Pumps, a 230 V water heater and a drying fan sit at the back of a robot vacuum's dock. This part closes the opening behind them and comes off for repairs.

Requirements, with x from the centreline, y toward the wall behind, z from the floor:
- Opening: flat top at z 150.3, 352.6 mm wide there, sides spreading 0.5° downward. It ends on the base at z 37.
- The base has two slots, 21 × 3.1 mm, at x ±130, y 208.6 to 211.7, right through its 2.4 mm top.
- Two blocks at (x ±166, z 145) have pilots for 2.9 mm screws and faces at y 211.6.
- Leads inside come up to y 211 near the middle.
- The dock's back face is at y 215.
- The fan, with a 44 mm bore, is centred at x 88, z 68, and draws its air through here.
- Material near the heater must not feed a flame.
- 50,000 a year.

Leads reach y 211 and the dock's back is at 215, so a flat plate from y 211.6 to 214 is what fits: 2.4 mm of ABS V0, which puts itself out beside the heater.

Four screws would be slow to undo against a wall. Two tabs, 20 mm wide and 2 mm thick, reach 4 mm below the plate into the base's slots and hold the foot. The hatch then tips shut, and two screws at the top finish it. The tabs sit on the inner face, away from the leads.

The plate follows the opening's spreading sides with 0.3 mm of gap, which centres it.

Nine upright slots of 4 × 40 mm lie behind the fan. They open about 1,410 mm², against the 1,520 mm² of its bore, and are too narrow for a finger. All openings run straight through the plate, so the mould simply opens and shuts.

CAD program (build123d, mm):

```python
"""Service hatch."""

import math
from build123d import *

WALL, THIN = 2.4, 2.0  # large and small mouldings
DRAFT = 0.5
CLEAR = 3.2
SLOPE, SILL_Z = 4, 22  # the running surface, and its height at the bay's face
SERVICE_UNITS = {"water pump": (-150, 85, 38), "air pump": (-98, 85, 38), "valve": (-112, 135, 52), "heater": (72, 128, 116), "dryer": (88, 68, 62)}  # x, z, screw pitch
HATCH_HALF, HATCH_Y, HATCH_TOP, HATCH_TABS = 176, 211.6, 150, (-130, 130)  # over the pumps
REAR_SCREWS = [(-166, 145), (166, 145)]  # x, z


def sin(degrees):
    return math.sin(math.radians(degrees))


def tan(degrees):
    return math.tan(math.radians(degrees))


def run_z(y):
    """Height of the running surface."""
    return SILL_Z + y * tan(SLOPE)


FRONT = Plane.XZ


def plan(*corners):
    """An outline through (x, y) or (x, y, corner radius)."""
    points, stops = [Vector(*c[:2]) for c in corners], []
    for k, (corner, p) in enumerate(zip(corners, points)):
        back, ahead = (points[k - 1] - p).normalized(), (points[(k + 1) % len(points)] - p).normalized()
        r, half = (corner[2] if len(corner) > 2 else 0), back.get_angle(ahead) / 2
        stops.append((p + back * (r / tan(half)), p + (back + ahead).normalized() * (r / sin(half) - r), p + ahead * (r / tan(half))) if r else (p,))
    edges = []
    for stop, following in zip(stops, stops[1:] + stops[:1]):
        if len(stop) == 3:
            edges.append(Edge.make_three_point_arc(*stop))
        if (following[0] - stop[-1]).length > 1e-6:
            edges.append(Edge.make_line(stop[-1], following[0]))
    face = Face(Wire(edges))
    return Sketch([face if face.normal_at().Z > 0 else -face])


def rect(x0, x1, y0, y1, r=0):
    return plan((x0, y0, r), (x1, y0, r), (x1, y1, r), (x0, y1, r))


def rects(w, h, *places, r=0):
    return Sketch([rect(x - w / 2, x + w / 2, y - h / 2, y + h / 2, r).face() for x, y in places or [(0, 0)]])


def discs(d, *places):
    return Sketch([Face(Wire.make_circle(d / 2, Plane((x, y, 0)))) for x, y in places or [(0, 0)]])


def both(*corners):
    """The corners of one half, then those of its mirror image."""
    return plan(*corners, *[(-c[0], *c[1:]) for c in corners[::-1] if c[0]])


def prism(sketch, z0, z1, draft=None, on=Plane.XY):
    """The sketch, laid at z0 and extruded to z1. It narrows on the way by its draft; faces up to 3 high take none."""
    draft = DRAFT * (abs(z1 - z0) > 3.01) if draft is None else draft
    solids = []
    for face in sketch.faces():
        solid = Solid.extrude(Pos(0, 0, z0) * face, (0, 0, z1 - z0))
        if draft:
            solid = solid.draft([f for f in solid.faces() if abs(f.normal_at().Z) < 0.5], Plane((0, 0, z0), z_dir=(0, 0, z1 - z0)), draft)
        solids.append(solid.transform_shape(on.reverse_transform) if on != Plane.XY else solid)
    return Part(solids)


def pad(sketch, z0, z1, draft=None, on=Plane.XY):
    add(prism(sketch, z0, z1, draft, on))


def pocket(sketch, z0, z1, draft=None, on=Plane.XY):
    add(prism(sketch, z0, z1, draft, on), mode=Mode.SUBTRACT)


def holes(d, places, z0, z1, on=Plane.XY):
    pocket(discs(d, *places), z0, z1, 0, on)


def hatch_outline(out, foot):
    return both((HATCH_HALF + out + (HATCH_TOP - foot) * tan(DRAFT), foot), (HATCH_HALF + out, HATCH_TOP + out))


foot, inside, outside = run_z(HATCH_Y + WALL) + 0.1, -HATCH_Y, -HATCH_Y - WALL
x, z, _ = SERVICE_UNITS["dryer"]
with BuildPart() as hatch:
    pad(hatch_outline(0, foot), inside, outside, 1, FRONT)
    pad(rects(20, 12, *[(a, foot + 2) for a in HATCH_TABS]), inside, inside + THIN, 1, FRONT)
    pocket(rects(4, 40, *[(x + 8 * k, z) for k in range(-4, 5)], r=1.8), inside, outside, 0, FRONT)  # air for the dryer
    holes(CLEAR, REAR_SCREWS, inside, outside, FRONT)

result = hatch.part
```
